The deck of a small tugger is cut away at its front corners, which leaves two gaps in the floor of the cabinet above it. Something must close them against dust. It carries no load.
- Position: on the deck's top face; x from the centreline, y rearward from the chassis front.
- Deck edge: along y = 74 to x = 229, then at 45 degrees to (310, 155). A 2 mm skirt lies against it, flush with the deck's top.
- M5 threads in the deck at (198, 100) and (240, 122).
- The front cover's inner face is an arc of radius 592.5 about (149.7, 654), then one of 72.5 about (240, 141.9), and ends at y = 118. From there the side cover (the cheek) goes on, its inner face at radius 76.5 about the same point. Both covers are plastic and move a little.
- A bracket stands on the deck from x = 113 to x = 157, a battery tray reaches x = 178 from y = 131 rearward, and a frame foot stands from y = 140.
- Both corners, mirrored: 400 pieces a year.

Nothing loads this piece, so a flat 2 mm sheet is enough. It overhangs the deck by about 30 mm at most. Galvanised steel needs no coat inside a dry cabinet.

The curved edge follows the front cover's inner face 2 mm away, so the cover can move without rubbing. Behind y = 118 the side cover lies 6 mm away. The other two edges are straight: one at x = 181, 3 mm clear of the battery tray, and one at y = 139, 1 mm ahead of the frame foot. Two 5.5 mm holes meet the deck's threads.

The sheet alone wouldn't keep dust out: it leaves slits of 2 and 6 mm along its curve, one of 1 mm at the frame foot, and a slot about 10 mm wide between the skirt and the front cover, inboard of x = 181. Soft self-adhesive foam closes them, stuck on before the covers are fitted. One strip lies on the sheet's top along the curve and stands out 4 mm past the edge, or 8 mm behind y = 118, so that either cover squeezes it by 2 mm. Its rear end turns in along the back edge as far as the deck, pressed against the frame foot.

The other strip is asked of the skirt's designer, and without it the slot stays open. It is 15 mm thick and 20 mm high, and is stuck to the skirt's front face, over the screw heads and flush with the skirt's top. It runs from one corner piece to the other and 10 mm under each, so that no dust passes round its ends.

Since the sheet has no bends or countersinks, the right-hand piece is the left-hand one turned over. One laser program covers both, and each gets its foam on the face that ends up on top.

The part in build123d (millimetres):

```python
"""Corner filler."""

import math
from build123d import *

def sin(degrees):
    return math.sin(math.radians(degrees))


CLEAR = {3: 3.4, 4: 4.5, 5: 5.5, 6: 6.6, 8: 9, 10: 11, 12: 13.5}
SKIRT_T = 2
FILLER_X, FILLER_BACK, FILLER_HOLES = 181, 139, [(198, 100), (240, 122)]  # shuts the cabinet's floor at each front corner
HALF, FRONT, REAR, CORNER_R, CROWN_R, CROWN = 320, 54, 366, 80, 600, 10
FLAT = HALF - CORNER_R - (CROWN_R - CORNER_R) * sin(CROWN)
WALL, LAYER = 3.5, 4  # formed wall; the black front lies one layer inside the cheeks
DOWN = (Align.CENTER, Align.CENTER, Align.MAX)


def bore(spots, diameter, plane=Plane.XY, depth=None):
    """Cuts holes through everything, or to a depth under the plane."""
    with Locations(*[plane.location * Pos(*spot[:2]) for spot in spots]):
        Cylinder(diameter / 2, depth or 4000, align=DOWN if depth else Align.CENTER, mode=Mode.SUBTRACT)


def facing(way, distance):
    """The plane that looks along +x, -x, +y or -y at that distance from the z axis; its y is the piece's z."""
    x, y = {"+x": (1, 0), "-x": (-1, 0), "+y": (0, 1), "-y": (0, -1)}[way]
    return Plane((x * distance, y * distance, 0), (-y, x, 0), (x, y, 0))


def plan(inset=0, narrow=0, rear=None, rear_radius=None):
    """The cabinet's outline from above, so far inside the cheeks' skin."""
    rear, rear_radius, side = rear or REAR - inset, rear_radius or CORNER_R - inset, HALF - inset - narrow
    with BuildSketch() as sketch:
        with BuildLine():
            flat = Line((narrow - FLAT, FRONT + inset), (FLAT - narrow, FRONT + inset))
            crown = JernArc(flat @ 1, flat % 1, CROWN_R - inset, CROWN)
            corner = JernArc(crown @ 1, crown % 1, CORNER_R - inset, 90 - CROWN)
            flank = Line(corner @ 1, (side, rear - rear_radius))
            back = JernArc(flank @ 1, flank % 1, rear_radius, 90)
            mirror([crown, corner, flank, back], Plane.YZ)
            Line(back @ 1, (rear_radius - side, rear))
        make_face()
    return sketch.sketch


shape = plan(LAYER + WALL + 2)  # a foam strip on the sheet's top closes the slit to the covers
with BuildPart() as filler:
    extrude(shape, SKIRT_T, dir=(0, 0, 1))
    split(bisect_by=facing("+x", FILLER_X))
    split(bisect_by=facing("-y", -FILLER_BACK))
    bore(FILLER_HOLES, CLEAR[5])

result = filler.part
```
